In a trimming machine, a long screw moves a saw head along the bed. Its thrust pushes the bearing plate at one end away from the plate at the other. This part holds the two together.

- The facing sides of the plates are 3107.5 mm apart.
- The loaded plate is steel, 12.7 mm thick and 157 mm high, welded between beams 668 mm apart. The screw's axis is 189 mm from one of these beams. The plate bows under the thrust.
- The part meets both plates 190 mm beside the screw's axis and 65 mm below it, 400 mm above the floor.
- The drive can push the plates apart with 8 kN at most.
- Between 380 and 540 mm above the floor the space is free, but for the last 140 mm before the loaded plate only up to 450 mm: there the screw's gearmotor reaches across above the part.
- Six a year, welded in.

Only pull matters here, so a plain round bar is enough: S235, 19.05 mm across, sawn to 3107.5 mm and welded to both plates.

Alone, the loaded plate would bow about 1.3 mm in its middle at 8 kN (F b² (3 L − 4 b) / 48 E I, with the screw b = 189 mm from one beam). If the bar took all of that force, it would stretch 0.4 mm at a stress of 8000 / 285 = 28 MPa. It therefore stiffens the plate clearly, although it is thin.

It is no strut. With both ends welded it buckles at about 5.5 kN, so a push of the full 8 kN must go through the bed's beams.

CAD program (CadQuery, mm):

```python
"""Tie rod."""

import cadquery as cq

THICK = 19.05

BED_X = (-122.5, 3340)
SETTING_PLATE_X = 2985

# A sawn length along X, from 0.
result = cq.Workplane("YZ").circle(THICK / 2).extrude(SETTING_PLATE_X - BED_X[0])
```
